On a robot's column, this piece lets mosquitoes reach a lamp and carries a 0.5 kg head. Datum: the column's flat top, on the lamp's axis. The top is 128 mm wide, and runs from a ridge 71 ahead to 85 behind. Its opening, 118 wide from 53.3 ahead to 82 behind, is free 13.5 down. At 8 below the top there are screw holes in the back wall, 30 each side, and M3 threads in the front wall, 41 each side, which a driver reaches through 7 mm holes in the back wall.

The lamp is 44 across and 85.5 long, hangs from M3 bolts 30 each side, and must end 5.5 below the datum. Its circuit boards stand 22 out of its top, within 28 across. Its ultraviolet leaves sideways. The head has M3 threads 40 each side, 33 ahead, and 42 each side, 65 behind; its lead passes 47 right, 51 behind. A fan below draws 27 m³/h, which must pass the lamp at 2.5 m/s or more. Its duct begins 14 below the datum; a cable channel and drains in the duct let air in through 100 mm², and the lamp's drain through 50. It rains. Fifty yearly.

Bars, roof, air mouth and spigot in one piece suit printing. I use amber resin, lacquered because ultraviolet attacks it. Amber also stops the lamp's light, so the sides have open gaps 26 and 27 wide and 76 high; front and back have narrower ones.

The lamp's length puts the roof's underside 80 above the column. The mouth is 72 across: round a 44 mm lamp that leaves 2,550 mm², and all the air would pass at 2.9 m/s. The 7 mm driver holes, four in the base and two in the spigot's back, and the lead's hole let air in too: they add 300 mm². The duct's channel and drains, the lamp's drain and the 0.5 mm slits between the spigot's sides and the duct add 280 more, so about 2.4 m/s remain, which is too slow. The mouth must shrink to 68: that leaves 2,110 mm² round the lamp, and 2.8 m/s. Five 7 mm uprights behind the 2.5 mm bars carry the head.

A spigot reaches 13.5 into the column and centres the cage. At the back it has pockets for M3 nuts, and at the front two lugs for screws. Holes of 7 mm in the base let a driver reach the head's screws in the roof.

Against rain, a 5 mm lip surrounds the mouth and a 3 mm lip the lamp's hole. The roof's rim stands 1 mm inside the head's wall and guides the head on; the head's screws centre it. Notches in the rim drain the roof.

The model, in FreeCAD:

```python
"""Cage. The origin lies 522 below the column's top and 27 behind the lamp's axis; the front faces -y, and z points up."""

import math

import FreeCAD as App
import Part
from FreeCAD import Vector

PLAY = 0.3  # round a printed piece in its opening
TOWER_HALF = 64
TOWER_FRONT = -83
TOWER_RIDGE = -98
TOWER_BACK = 58
RIDGE_HALF = 7
TOWER_TOP = 522
DRIVER_HOLE = 7
DUCT_HALF = 58.7
DUCT_FRONT = -80
DUCT_BACK = 54.7
DUCT_WALL = 2.5
DUCT_TOP = 508
CAGE_SCREW_X, CAGE_FRONT_SCREW_X, CAGE_SCREW_Z, SPIGOT_Z = 30, 41, 514, DUCT_TOP + 0.5
CAGE_OUTLINE = [(5, -96), (53, -77), (61, 55)]
CAGE_FLANGE, CAGE_TOP, CAGE_WALL, CAGE_LID = 4, 605, 2.5, 3
CAGE_MOUTH, CAGE_LIP = 72, 5  # round the lamp: the fan's air passes it at about 2.4 m/s, short of the 2.5 needed; 68 would give 2.8
CAGE_SIDE_GAPS, CAGE_FRONT_GAPS = [(-58, -31), (-23, 3)], [(11, 25), (30, 44)]
CAGE_BACK_GAPS = [(3, 21), (27, 45)]
LAMP_Y = -27
LAMP_D = 44
ROOF_LIP = 3
RIM_NOTCH = 8
LAMP_SCREW_X = 30
EYE_WALL = 2.5
NECK_OUT = 3
NECK_SCREW_AT = [(40, -60), (42, 38)]
CLEAR = {3: 3.4, 4: 4.5, 5: 5.5, 8: 9}
UP = Vector(0, 0, 1)
ASTERN = Vector(0, 1, 0)


def both(points):
    """Each point and its twin on the other side."""
    return [(side * x, *rest) for x, *rest in points for side in (1, -1)]


def whole(points):
    """A symmetric outline from its half at +x."""
    return [*points, *[(-x, y) for x, y in reversed(points)]]


def figure(points, inset, radii):
    """A polygon, set in from its points, with its corners rounded."""
    corners = [Vector(x, y, 0) for x, y in points]
    bends = []
    for i, (corner, radius) in enumerate(zip(corners, radii)):
        u = (corner - corners[i - 1]).normalize()
        v = (corners[(i + 1) % len(corners)] - corner).normalize()
        scale = 1 / (1 + u.dot(v))
        inward = (UP.cross(u) + UP.cross(v)) * scale
        tip = corner + inward * inset
        reach = radius * u.cross(v).z * scale
        middle = tip + inward * (radius - radius / inward.Length)
        bends.append((tip - u * reach, middle, tip + v * reach, radius))
    edges = []
    for i, (start, middle, end, radius) in enumerate(bends):
        edges.append(Part.LineSegment(bends[i - 1][2], start).toShape())
        if radius > 0:
            edges.append(Part.Arc(start, middle, end).toShape())
    return Part.Face(Part.Wire(edges))


def slab(plan, z, height):
    return plan.translated(UP * z).extrude(UP * height)


def brick(x0, x1, y0, y1, z0, z1):
    return Part.makeBox(x1 - x0, y1 - y0, z1 - z0, Vector(x0, y0, z0))


def post(at, z, d, height):
    return Part.makeCylinder(d / 2, height, Vector(*at, z))


TOWER_OUTLINE = [(RIDGE_HALF, TOWER_RIDGE), (TOWER_HALF, TOWER_FRONT), (TOWER_HALF, TOWER_BACK)]


def tower_plan():
    return figure(whole(TOWER_OUTLINE), 0, [0, 3, 3, 3, 3, 0])


CAGE_SCREWS = [Vector(side * CAGE_SCREW_X, DUCT_BACK, CAGE_SCREW_Z) for side in (1, -1)]
CAGE_FRONT_SEATS = [Vector(side * CAGE_FRONT_SCREW_X, DUCT_FRONT - PLAY, CAGE_SCREW_Z) for side in (1, -1)]


def duct_plan(inset=0):
    return figure(whole([(DUCT_HALF, DUCT_FRONT), (DUCT_HALF, DUCT_BACK)]), inset, [5 - inset / 2] * 4)


def cage_plan(inset=0):
    return figure(whole(CAGE_OUTLINE), inset, [0, *[4 - inset / 2] * 4, 0])


LAMP_SCREW_AT = both([(LAMP_SCREW_X, LAMP_Y)])
CAGE_ROOF = CAGE_TOP - CAGE_LID
CAGE_WIRE_AT, CAGE_WIRE_HOLE, CAGE_FRONT_GRIP = (-47, 24), 10, 3

low = TOWER_TOP + CAGE_FLANGE
bars = slab(cage_plan(), low, CAGE_TOP - low)
bars = bars.cut(slab(cage_plan(CAGE_WALL), low, CAGE_ROOF - low))
gaps = [brick(-TOWER_HALF, TOWER_HALF, a, b, low, CAGE_ROOF) for a, b in CAGE_SIDE_GAPS]
for a, b in CAGE_FRONT_GAPS:
    gaps += [brick(x, x + b - a, TOWER_RIDGE, TOWER_FRONT + 10, low, CAGE_ROOF) for x in (a, -b)]
for a, b in CAGE_BACK_GAPS:
    gaps += [brick(x, x + b - a, TOWER_BACK - 10, TOWER_BACK, low, CAGE_ROOF) for x in (a, -b)]
for gap in gaps:
    bars = bars.cut(gap)

cage = slab(tower_plan(), TOWER_TOP, CAGE_FLANGE)
cage = cage.makeChamfer(1, [e for e in cage.Edges if e.CenterOfMass.z > low - 0.1])
# stiff uprights behind the bars
uprights = [post(at, low, 7, CAGE_ROOF - low) for at in both([(56, 14), (49, -72)]) + [(0, -92)]]
cage = cage.multiFuse([bars, *uprights]).removeSplitter()

# The lips that keep run-off out of the mouth and the lamp, the spigot, the rim that guides the head on
lip = post((0, LAMP_Y), low, CAGE_MOUTH + 4, CAGE_LIP)
spigot = slab(duct_plan(), SPIGOT_Z, TOWER_TOP - SPIGOT_Z)
spigot = spigot.cut(slab(duct_plan(DUCT_WALL), SPIGOT_Z, TOWER_TOP - SPIGOT_Z))
cage = cage.multiFuse([lip, spigot]).removeSplitter()
for at, d in [((0, LAMP_Y), CAGE_MOUTH), (CAGE_WIRE_AT, CAGE_WIRE_HOLE), *[(at, DRIVER_HOLE) for at in both(NECK_SCREW_AT)]]:
    cage = cage.cut(post(at, TOWER_TOP, d, CAGE_FLANGE + CAGE_LIP))

rim = slab(cage_plan(EYE_WALL - NECK_OUT + 1), CAGE_TOP, 2).cut(slab(cage_plan(CAGE_WALL), CAGE_TOP, 2))
half = RIM_NOTCH / 2
rim = rim.cut(brick(-TOWER_HALF, TOWER_HALF, LAMP_Y - half, LAMP_Y + half, CAGE_TOP, CAGE_TOP + 2))
rim = rim.cut(brick(-half, half, LAMP_Y - 2 * TOWER_HALF, LAMP_Y + 2 * TOWER_HALF, CAGE_TOP, CAGE_TOP + 2))
roof_lip = post((0, LAMP_Y), CAGE_TOP, LAMP_D - 2, ROOF_LIP)
cage = cage.multiFuse([rim, roof_lip]).removeSplitter()
holes = [((0, LAMP_Y), LAMP_D - 6), (CAGE_WIRE_AT, CAGE_WIRE_HOLE), *[(at, CLEAR[3]) for at in both(NECK_SCREW_AT) + LAMP_SCREW_AT]]
for at, d in holes:
    cage = cage.cut(post(at, CAGE_ROOF, d, CAGE_LID + ROOF_LIP))

blocks = []
for x, y, z in CAGE_SCREWS:
    blocks.append(brick(x - 5.5, x + 5.5, y - 2 * DUCT_WALL - 1, y, z - 5.5, z + 5.5))
for x, y, z in CAGE_FRONT_SEATS:
    blocks.append(brick(x - 5.5, x + 5.5, y, y + CAGE_FRONT_GRIP, z - 5.5, z + 5.5))
cage = cage.multiFuse(blocks).removeSplitter()

nut_radius = 2.9 / math.cos(math.pi / 6)
for place in CAGE_SCREWS:
    cage = cage.cut(Part.makeCylinder(CLEAR[3] / 2, 20, place - ASTERN * 10, ASTERN))
    turns = [i * math.pi / 3 for i in range(6)]
    corners = [place + Vector(nut_radius * math.sin(a), -3, nut_radius * math.cos(a)) for a in turns]
    nut = Part.Face(Part.makePolygon([*corners, corners[0]]))
    cage = cage.cut(nut.extrude(ASTERN * -5))
for place in CAGE_FRONT_SEATS:
    cage = cage.cut(Part.makeCylinder((CLEAR[3] + PLAY) / 2, 20, place - ASTERN * 10, ASTERN))
    cage = cage.cut(Part.makeCylinder(DRIVER_HOLE / 2, 200, place + ASTERN * CAGE_FRONT_GRIP, ASTERN))

result = cage.removeSplitter()
Part.show(result)
```
